This link joins a robot's shoulder housing to its elbow housing. The two mating faces are parallel, on one axis, 550 mm apart; the shoulder's is z = 0.

- Shoulder: rim Ø239.5, bore Ø180, twelve M10 on Ø214 from 0°, entering 21 mm under 2 mm washers; 8 mm dowel on that circle at 15°.
- Elbow: rim Ø189.5, bore Ø160, twelve M6 on Ø175 from 0°, entering 11.4 mm under 1.6 mm washers, Ø12; 6 mm dowel at −15°.

A harness of three Ø7 wires and one Ø4 runs inside, 22 mm off the axis. Its clip brackets stand on faces 4 mm inside each housing's bore: two M4 at x = 52.2, y = 3.5 and 15.5 at the shoulder, y negative at the elbow.

Bending peaks at 2200 N m at the shoulder. Every kilo here loads the shoulder drive. 200 a year.

Bending and low mass ask for a wide, thin tube; the two bolt circles ask for flanges. Sand-casting both in one piece of A356 avoids welding, and the T6 treatment comes before the flanges are turned.

The tube is Ø160 with a 7 mm wall. At the peak it sees 2200 N m / 123 cm³ = 18 N/mm², low for a hardened casting. The whole link weighs about 7.7 kg. A wider tube would run under the elbow's washers: their inner edge is at radius 81.5 and the tube's at 80, with a 1.2 mm chamfer at the root.

Both flanges are 22 mm thick, so that screws 45 and 35 mm long enter the housings as asked, and end flush with the housings' rims. Spigots 4 mm long, with 0.14 mm of play, centre each end.

A 12 mm rim inside each end narrows the bore from Ø146 to Ø90. It carries the clip brackets' threads and leaves the harness its way through.

The part in FreeCAD (millimetres):

```python
"""Upper arm."""

import math
import FreeCAD as App
import Part
from FreeCAD import Vector

UPPER_ARM = 840
MODULE_SIZES = {
    "d": (240, 190),
}
SPIGOT_L = 4
LINK_PLAY = 0.14  # off a pilot's diameter, where it enters a casting
TIGHT = 0.02  # on the holes that slip over a dowel
LEAD_IN = 0.5
RING_SCREWS = 12
RING_START = 15
CLEAR = {6: 6.6, 10: 11}


class Module:
    """The sizes of one joint module."""

    def __init__(self, column):
        self.d = MODULE_SIZES["d"][column]


LARGE = Module(0)
MEDIUM = Module(1)


class Housing:
    def __init__(self, branch, branch_bore):
        self.branch = branch  # from the main axis to the branch's face
        self.branch_bore = branch_bore


J2 = Housing(160, 180)
J3 = Housing(130, 160)
CAST_R = 4  # in the castings' inside corners
ARM_L = UPPER_ARM - J2.branch - J3.branch
ARM_D, ARM_WALL, ARM_FLANGE_T, ARM_EDGE, ARM_ROOT = 160, 7, 22, 0.8, 1.2
ARM_MOUTH, ARM_RIM_T = 90, 12  # a rim inside each end carries a harness clip
ARM_ENDS = {J2: (214, 10, 8), J3: (175, 6, 6)}  # bolt circle, thread, dowel


class Clip:
    """A P-clip; z = 0 is the face that it is screwed to, and the bundle runs along y."""

    d = 15
    reach = 14.5  # from the bundle's axis to the screw
    t = 0.8
    liner = 1.5
    height = d / 2 + liner + t


BRACKET_FOOT = 25.4  # steel angle of 1 x 5/8 x 1/8 inch
BRACKET_T = 3.175
BRACKET_M = 4
BRACKET_SCREW = 8
BRACKET_PITCH = 12
BRACKET_EDGE = 5
CLIP_X = 5
ARM_LANE = 22  # from the upper arm's axis to the harness
FLIP = App.Placement(Vector(0, 0, 0), App.Rotation(Vector(1, 0, 0), 180))


def pos(x, y, z=0):
    return App.Placement(Vector(x, y, z), App.Rotation())


def polar(r, angle):
    return r * math.cos(math.radians(angle)), r * math.sin(math.radians(angle))


def evenly(pcd, count):
    return [polar(pcd / 2, k * 360 / count) for k in range(count)]


def above(z):
    return pos(0, 0, z)


def below(z):
    """A face that looks down; the patterns on it are mirrored in y."""
    return pos(0, 0, z) * FLIP


def broken(corners):
    """An outline of (diameter, z) from corners (diameter, z) and (diameter, z, chamfer)."""
    points = []
    for k, (d, z, *size) in enumerate(corners):
        if not size:
            points.append((d, z))
            continue
        for other in (corners[k - 1], corners[(k + 1) % len(corners)]):
            share = size[0] / math.hypot((other[0] - d) / 2, other[1] - z)
            points.append((d + (other[0] - d) * share, z + (other[1] - z) * share))
    return points


def half_section(corners):
    """The face to revolve about z."""
    points = [Vector(d / 2, 0, z) for d, z in broken(corners)]
    return Part.Face(Part.makePolygon(points + points[:1]))


def sink(part, patterns):
    """Cuts the patterns, each of (face, spots, diameter, depth), into the part."""
    drills = []
    for face, spots, d, depth in patterns:
        for x, y in spots:
            drill = Part.makeCylinder(d / 2, depth, Vector(x, y, 0), Vector(0, 0, -1))
            drills.append(drill.transformed(face.toMatrix()))
    return part.cut(drills)


def anchor_holes(face):
    """The screw holes of a P-clip on an angle bracket, which holds the harness where it leaves a link.

    The face is on the harness's axis; clip and bracket stand toward -z, the bracket on the side of +x.
    """
    turn = App.Placement(Vector(0, 0, 0), App.Rotation(Vector(0, 0, 1), -90))
    heel = face * FLIP * turn * pos(Clip.reach - CLIP_X, Clip.height)  # the bracket's frame
    return heel, bracket_screws(), BRACKET_M, BRACKET_SCREW - BRACKET_T + 1.5


def bracket_screws():
    return [(side * BRACKET_PITCH / 2, BRACKET_FOOT - BRACKET_EDGE) for side in (-1, 1)]


def arm_dowel_spot(h):
    return polar(ARM_ENDS[h][0] / 2, RING_START)


def arm_holes(h, face):
    pcd, m, dowel = ARM_ENDS[h]
    screws, (x, y) = evenly(pcd, RING_SCREWS), arm_dowel_spot(h)
    return [(face, screws, CLEAR[m], ARM_FLANGE_T), (face, [(x, -y)], dowel + TIGHT, 10)]


def upper_arm_inside():
    """From the elbow's end down to the shoulder's."""
    bore, low, high = ARM_D - 2 * ARM_WALL, ARM_RIM_T - SPIGOT_L, ARM_L + SPIGOT_L - ARM_RIM_T
    return [(ARM_MOUTH, high, 2), (bore, high, CAST_R), (bore, low, CAST_R), (ARM_MOUTH, low, 2)]


def upper_arm_outline():
    low, high, top = J2.branch_bore - LINK_PLAY, J3.branch_bore - LINK_PLAY, ARM_L - ARM_FLANGE_T
    return [(ARM_MOUTH, -SPIGOT_L), (low, -SPIGOT_L, LEAD_IN), (low, 0), (LARGE.d - 0.5, 0, LEAD_IN), (LARGE.d - 0.5, ARM_FLANGE_T, ARM_EDGE), (ARM_D, ARM_FLANGE_T, ARM_ROOT),
            (ARM_D, top, ARM_ROOT), (MEDIUM.d - 0.5, top, ARM_EDGE), (MEDIUM.d - 0.5, ARM_L, LEAD_IN), (high, ARM_L), (high, ARM_L + SPIGOT_L, LEAD_IN), (ARM_MOUTH, ARM_L + SPIGOT_L),
            *upper_arm_inside()]


ARM_ANCHORS = [end * pos(ARM_LANE, 0, -SPIGOT_L) for end in (App.Placement(), pos(0, 0, ARM_L) * FLIP)]


def upper_arm_holes():
    return arm_holes(J2, below(0)) + arm_holes(J3, above(ARM_L)) + [anchor_holes(face) for face in ARM_ANCHORS]


arm = half_section(upper_arm_outline()).revolve(Vector(0, 0, 0), Vector(0, 0, 1), 360)
arm = sink(arm, upper_arm_holes())

result = arm
Part.show(result)
```
